Needed 4,000 times a year, this part closes the top of a stack of fibre splice trays, so that the splices can be seen but not disturbed. The top tray measures 160 x 105 mm with 1.5 mm corner radii, and two M4 studs pass through it on its long centreline, 28 mm to each side of its middle; knurled nuts with an 8 mm shoulder press on this part by hand. Fibres enter the tray at its corners through gaps 9.2 mm high that reach up to its top edge, and at least 6 mm of that height must stay open, while neighbours leave 190 x 116 mm around the stack.

The splices must be visible, so the lid is moulded in clear PVC. It is a flat plate 2.4 mm thick, which spreads the nuts' pressure, with two 4.5 mm holes for the studs.

A skirt 2 mm deep locates it round the tray with 0.6 mm of play on each side. It leaves 9.2 - 2 = 7.2 mm of each corner gap open for the fibres. The rim adds 3 mm all round, so the lid is 166 x 111 mm and stays within the room.

The mould parts at the skirt's lower edge and fills through a sprue in the middle. The skirt's faces have 1 degree of draft. The outer top edge is rounded by 2.4 mm, which leaves nothing sharp there for fingers, and the inner corner by 0.6 mm. The skirt's lower edges stay square. They lie over the fibres in the corner gaps, and the mould parts there, so any flash must be trimmed off them before the lid is fitted.

The part in FreeCAD (millimetres):

```python
"""Tray lid."""

import math

import FreeCAD as App
import Part
from FreeCAD import Vector

M4_CLEAR = 4.5
BLEND = 0.6
TRAY_L = 160
TRAY_W = 105
CORNER_R = 1.5
TRAY_STUD_X = 28
LID_T, LID_SKIRT, LID_PLAY = 2.4, 2, 0.6
TAPER = 1


def rounded_rect(length, width, radius, z):
    x = length / 2 - radius
    y = width / 2 - radius
    up = Vector(0, 0, 1)
    return Part.Wire([
        Part.makeCircle(radius, Vector(x, y, z), up, 0, 90),
        Part.makeLine(Vector(x, y + radius, z), Vector(-x, y + radius, z)),
        Part.makeCircle(radius, Vector(-x, y, z), up, 90, 180),
        Part.makeLine(Vector(-x - radius, y, z), Vector(-x - radius, -y, z)),
        Part.makeCircle(radius, Vector(-x, -y, z), up, 180, 270),
        Part.makeLine(Vector(-x, -y - radius, z), Vector(x, -y - radius, z)),
        Part.makeCircle(radius, Vector(x, -y, z), up, 270, 360),
        Part.makeLine(Vector(x + radius, -y, z), Vector(x + radius, y, z)),
    ])


def tapered_block(length, width, radius, z, height):
    inset = height * math.tan(math.radians(TAPER))
    bottom = rounded_rect(length, width, radius, z)
    top = rounded_rect(
        length - 2 * inset, width - 2 * inset, radius - inset, z + height
    )
    return Part.makeLoft([bottom, top], True, True)


def edges_at(shape, z):
    return [
        e for e in shape.Edges if all(abs(v.Z - z) < 1e-4 for v in e.Vertexes)
    ]


rim = LID_PLAY + LID_T
recess = tapered_block(
    TRAY_L + 2 * LID_PLAY,
    TRAY_W + 2 * LID_PLAY,
    CORNER_R + LID_PLAY,
    -LID_SKIRT,
    LID_SKIRT,
)
lid = tapered_block(
    TRAY_L + 2 * rim,
    TRAY_W + 2 * rim,
    CORNER_R + rim,
    -LID_SKIRT,
    LID_SKIRT + LID_T,
).cut(recess)

# inside, then outside
lid = lid.makeFillet(BLEND, edges_at(lid, 0))
lid = lid.makeFillet(LID_T, edges_at(lid, LID_T))

for x in (-TRAY_STUD_X, TRAY_STUD_X):
    lid = lid.cut(
        Part.makeCylinder(M4_CLEAR / 2, LID_SKIRT + LID_T, Vector(x, 0, -LID_SKIRT))
    )

result = lid
Part.show(result)
```
